This piece closes a robot's head from below and carries its claw. From the centre line, the head's underside and the wrist axis: the head is 64 wide, from 25 to 76.5 ahead, with M3 threads at x ±28, 41 and 56 ahead; a 36 x 20 x 26 servo is held by its front face, 73.5 ahead, its shaft at x 15, 13 down, with M2 threads at x 2, 13 down, and x -5, 6 and 20 down, and a 19 mm horn that starts 2.5 in front of that face. A second finger turns on a 6 mm bush, which an M3 screw clamps at x -15, 13 down, against a face 79.8 ahead, with up to 40 N across it; the servo's plug points up at x 6.5, 53 ahead, below an opening in the head's roof, so it must be covered while its 1.3 mm lead leaves to the left, and we build 200 a year.

One print does three jobs: lid, servo mount and pivot. The lid is 3 mm thick, which just fills the space between head and servo. From its front edge a 3 mm wall hangs down and takes the servo's three screws; it ends 0.5 mm short of the horn.

From this wall an 11 mm post stands forward to the second finger's face and holds a threaded insert. At 40 N, 6 mm out, the post sees 240 / 128 = 1.9 MPa.

A domed hood, 13 mm across and 8.5 high, covers the plug. A 1.9 mm slit runs from it to a window on the left, so the lead slides in sideways with its plug already fitted.

PETG is printed front down, on supports. The layers then lie parallel to the servo's wall and don't split when it bends, and the servo's seat faces up, where the print is cleanest.

The part in CadQuery (millimetres):

```python
"""Claw frame. Closes the head from below and holds the claw's servo by its face.
The origin is on the wrist's axis, in the head's middle: -y is ahead, +x is right as seen from the front, and the head's underside is z = -28.5."""

from math import cos, radians, sin
import cadquery as cq

M2_CLEAR = 2.4
M3_CLEAR = 3.4
INSERT_D = 4
LEAD_IN = 0.5
SLIP = 0.3
SERVO_W = 20
SERVO_H = 41  # a longer servo's depth; half of it is also the way from this servo's face back to its plug
SERVO_FACE = SERVO_H / 2
SERVO_MOUNT = 20
SMALL_PORT_X = -8.5
BOLT_CIRCLE = 14  # diameter of the circle that the M2 threads in the servo's face lie on
HORN_D = 19
HORN_FACE = 27
ARM_LEAD = 1.3
HEAD_W = 64
HEAD_BOTTOM = -28.5
HEAD_WALL = 2
FORK_REACH = 25
FORK_T = 4.5
HEAD_REAR, HEAD_L = FORK_REACH + FORK_T, 45
HEAD_FRONT = HEAD_REAR + HEAD_L
HOOD_D = 13
HOOD_H = 8.5
HOOD_WALL = 1.2
CLAW_T = 3
MODULE = 2
TEETH = 15
CLAW_X, CLAW_Z = MODULE * TEETH / 2, HEAD_BOTTOM - CLAW_T - SERVO_W / 2
CLAW_Y = -(HEAD_REAR + CLAW_T + SERVO_FACE)
CLAW_SCREWS = [(side * 28, y) for y in (-41, -56) for side in (1, -1)]
CLAW_WINDOWS = [(-16, -44, 15, 26), (16, -66, 16, 9)]  # x, y, width, length
BUSH_PLAY = 0.2


def polar(radius, angle):
    return radius * cos(radians(angle)), radius * sin(radians(angle))


def bolts(x=0, y=0):
    return [(x + dx, y + dy) for dx, dy in (polar(BOLT_CIRCLE / 2, a) for a in (0, 90, 180, 270))]


def shifted(origin, points):
    return [(origin[0] + x, origin[1] + y) for x, y in points]


THREE_BOLTS = [bolts(-SERVO_MOUNT)[k] for k in (0, 1, 3)]  # on a servo's face, all but the one at the tail


def make_domed(diameter, height, crown):
    """A cylinder with a rounded top: the hood, or its hollow."""
    return cq.Workplane("XY").circle(diameter / 2).extrude(height).faces(">Z").edges().fillet(crown)


def make_plate(x, y, width, length, radius):
    """A plate of the frame's thickness under the head, with rounded corners."""
    return (
        cq.Workplane("XY", origin=(x, y, HEAD_BOTTOM - CLAW_T))
        .box(width, length, CLAW_T, centered=(True, True, False))
        .edges("|Z")
        .fillet(radius)
    )


tail, hood = -CLAW_X - 7, (CLAW_X + SMALL_PORT_X, CLAW_Y)
claw_bottom = HEAD_BOTTOM - CLAW_T

claw = make_plate(0, -(FORK_REACH + HEAD_FRONT + HEAD_WALL) / 2, HEAD_W, HEAD_FRONT + HEAD_WALL - FORK_REACH, HEAD_WALL)
claw = claw.cut(
    cq.Workplane("XY", origin=(0, 0, claw_bottom)).pushPoints(CLAW_SCREWS).circle(M3_CLEAR / 2).extrude(CLAW_T)
)
for x, y, width, length in CLAW_WINDOWS:
    claw = claw.cut(make_plate(x, y, width, length, 3))

# a round hood shields the servo's plug under the head's window; the lead slides in by a slit from the left
hollow = make_domed(HOOD_D - 2 * HOOD_WALL, CLAW_T + HOOD_H - HOOD_WALL, HOOD_D / 2 - HOOD_WALL - 0.1)
slit = cq.Workplane("XY", origin=(CLAW_WINDOWS[0][0], CLAW_Y, claw_bottom)).box(
    hood[0] - CLAW_WINDOWS[0][0], ARM_LEAD + 2 * SLIP, CLAW_T + HOOD_H - 1.7, centered=(False, True, False)
)
claw = (
    claw.union(make_domed(HOOD_D, HOOD_H, HOOD_D / 2 - 0.1).translate((*hood, HEAD_BOTTOM)))
    .cut(hollow.translate((*hood, claw_bottom)))
    .cut(slit)
)

servo_face = cq.Plane.named("XZ", origin=(0, CLAW_Y - SERVO_FACE, 0))
wall_h = CLAW_T + SERVO_W + 0.5
wall = (
    cq.Workplane(servo_face)
    .moveTo(tail, HEAD_BOTTOM - wall_h)
    .rect(CLAW_X - HORN_D / 2 - LEAD_IN - tail, wall_h, centered=False)
    .extrude(CLAW_T)
    .edges("|Y and <Z")
    .fillet(3)
    .cut(
        cq.Workplane(servo_face)
        .pushPoints(shifted((CLAW_X, CLAW_Z), THREE_BOLTS))
        .circle(M2_CLEAR / 2)
        .extrude(CLAW_T)
    )
)

# the idle finger's post
post_l = HORN_FACE - SERVO_FACE - BUSH_PLAY
post = (
    cq.Workplane(servo_face)
    .moveTo(-CLAW_X, CLAW_Z)
    .circle(5.5)
    .extrude(post_l)
    .union(
        cq.Workplane(servo_face)
        .moveTo(-CLAW_X, (CLAW_Z + HEAD_BOTTOM) / 2)
        .rect(11, HEAD_BOTTOM - CLAW_Z)
        .extrude(post_l)
    )
)
bore = cq.Workplane(servo_face).moveTo(-CLAW_X, CLAW_Z).circle(INSERT_D / 2).extrude(HORN_FACE)

result = claw.union(wall).union(post).cut(bore)
```
